This is the fixed core of a drone's outrunner motor: it stands on a pod and holds the stator and the rotor's bearings. Heights count from the pod's top, which has a 36 mm pilot bore, 3.5 mm deep, and four M5 screws on a 46 mm circle that reach 8.5 mm up. The stator has a 56 mm bore and is 20 mm long; its windings hang 7 mm below it and must clear the pod. Two 6002 bearings (32 mm outside, 9 mm wide) sit at 0 to 9 and 31 to 40 mm, with a spacer between their inner rings, and the rotor's floor turns at 41 mm. Thrust of 206 N pulls the lower bearing upward, and peak torque is 11 N·m. Rain and spray get in, and the windings need air. Yearly need: 1,800.

Bearings, stator and pilot must run true to one another, so the piece is turned from a 6061 slug in two chuckings, then drilled, grooved and tapped. Aluminium also leads the stator's heat into the pod.

A 29 mm waist between the bearing seats leaves a 1.5 mm shoulder. The lower bearing pushes up against it: 206 N on 144 mm² is 1.4 MPa. The seats are 0.01 mm tight when cold. Aluminium grows faster than steel, and some 27 °C of warming uses that up, so the outer rings go in with retaining compound.

The stator rests on a ledge at 12 mm, so its windings clear the pod by 5 mm. It can be bonded, since 11 N·m puts only about 0.1 MPa on the joint. Above it the body shrinks to a 36 mm tower round the upper bearing.

Four 8 mm holes run up from the foot, between the M5 threads. Grooves 6 mm wide and 2 mm deep link them to the rim, letting air in and water out over the pod's roof. But the holes come within 0.5 mm of the pod's pilot bore, and so narrow a strip of bare metal won't keep water out of the pod, where the speed controller sits. So the pilot is set in a thin bead of neutral-cure silicone sealant, which doesn't corrode aluminium. It is laid in the pod's bore, so that the pilot pushes the surplus down and not into the vents. The pod's screw holes come within 4 mm of the foot's rim, and each gets a thin ring of sealant too. The screws are tightened while it is wet, so that metal still meets metal and carries the heat.

The model, in CadQuery:

```python
"""Stator carrier."""

import math
import cadquery as cq


def sin(angle):
    return math.sin(math.radians(angle))


def cos(angle):
    return math.cos(math.radians(angle))


def tan(angle):
    return math.tan(math.radians(angle))


PITCH = {3: 0.5, 4: 0.7, 5: 0.8, 6: 1, 8: 1.25}
MOTOR_PCD, PILOT_D, PILOT_H = 46, 36, 3  # silicone sealant round pilot and screws keeps water out of the pod
MOTOR_SCREWS = [(a * MOTOR_PCD / 2 * cos(45), b * MOTOR_PCD / 2 * sin(45)) for a in (-1, 1) for b in (-1, 1)]
CARRIER_D, CARRIER_SEAT, CARRIER_TOWER, CARRIER_H, CARRIER_WAIST = 59, 56, 36, 40, 29
VENT_D, VENT_PCD, DRAIN_W, DRAIN_H = 8, 45, 6, 2  # grooves in the foot lead air in and water out, over the pod's roof
BEARING_D = 32
BEARING_W = 9
BEARING_PRESS = 0.01  # when cold; retaining compound holds the outer rings when warm
STATOR_H = 20
STATOR_Z = 12


def turn(points):
    """Revolves a half section of (radius, z) about z."""
    return cq.Workplane("XZ").polyline(points).close().revolve(360, (0, 0, 0), (0, 1, 0))


def tapped(d, depth):
    """A blind thread, with its core hole three pitches deeper."""
    core = d - PITCH[d]
    end = depth + 3 * PITCH[d]
    return turn([(0, 0), (d / 2, 0), (d / 2, depth), (core / 2, depth), (core / 2, end), (0, end + core / 2 / tan(70))])


CARRIER_VENTS = [(VENT_PCD / 2 * cos(a), VENT_PCD / 2 * sin(a)) for a in range(0, 360, 90)]
CARRIER_SHOULDER = STATOR_Z + STATOR_H + 1
CARRIER_TAP = 10
SEAT_RADIUS = (BEARING_D - BEARING_PRESS) / 2
CARRIER_FOOT = [(PILOT_D / 2 - 0.43, -PILOT_H), (PILOT_D / 2 - 0.03, 0.4 - PILOT_H), (PILOT_D / 2 - 0.03, 0), (CARRIER_D / 2 - 0.3, 0), (CARRIER_D / 2, 0.3), (CARRIER_D / 2, STATOR_Z)]
CARRIER_HEAD = [(CARRIER_TOWER / 2 - 0.5, CARRIER_H), (CARRIER_TOWER / 2, CARRIER_H - 0.5), (CARRIER_TOWER / 2, CARRIER_SHOULDER), (CARRIER_SEAT / 2 - 0.52, CARRIER_SHOULDER),
                (CARRIER_SEAT / 2 - 0.02, CARRIER_SHOULDER - 0.5), (CARRIER_SEAT / 2 - 0.02, STATOR_Z)]
LOWER_SEAT = [(SEAT_RADIUS + 0.4, -PILOT_H), (SEAT_RADIUS, 0.4 - PILOT_H), (SEAT_RADIUS, BEARING_W), (CARRIER_WAIST / 2, BEARING_W)]
UPPER_SEAT = [(SEAT_RADIUS + 0.4, CARRIER_H), (SEAT_RADIUS, CARRIER_H - 0.4), (SEAT_RADIUS, CARRIER_H - BEARING_W), (CARRIER_WAIST / 2, CARRIER_H - BEARING_W)]

carrier = turn(CARRIER_FOOT + CARRIER_HEAD[::-1] + UPPER_SEAT + LOWER_SEAT[::-1])
for x, y in MOTOR_SCREWS:
    carrier = carrier.cut(tapped(5, CARRIER_TAP).translate((x, y, 0)))
carrier = (
    carrier.copyWorkplane(cq.Workplane("XY"))
    .pushPoints(CARRIER_VENTS)
    .circle(VENT_D / 2)
    .cutBlind(CARRIER_SHOULDER)
    .polarArray((VENT_PCD + CARRIER_D) / 4, 0, 360, len(CARRIER_VENTS))
    .slot2D((CARRIER_D - VENT_PCD) / 2 + DRAIN_W, DRAIN_W)
    .cutBlind(DRAIN_H)
)

result = carrier
```
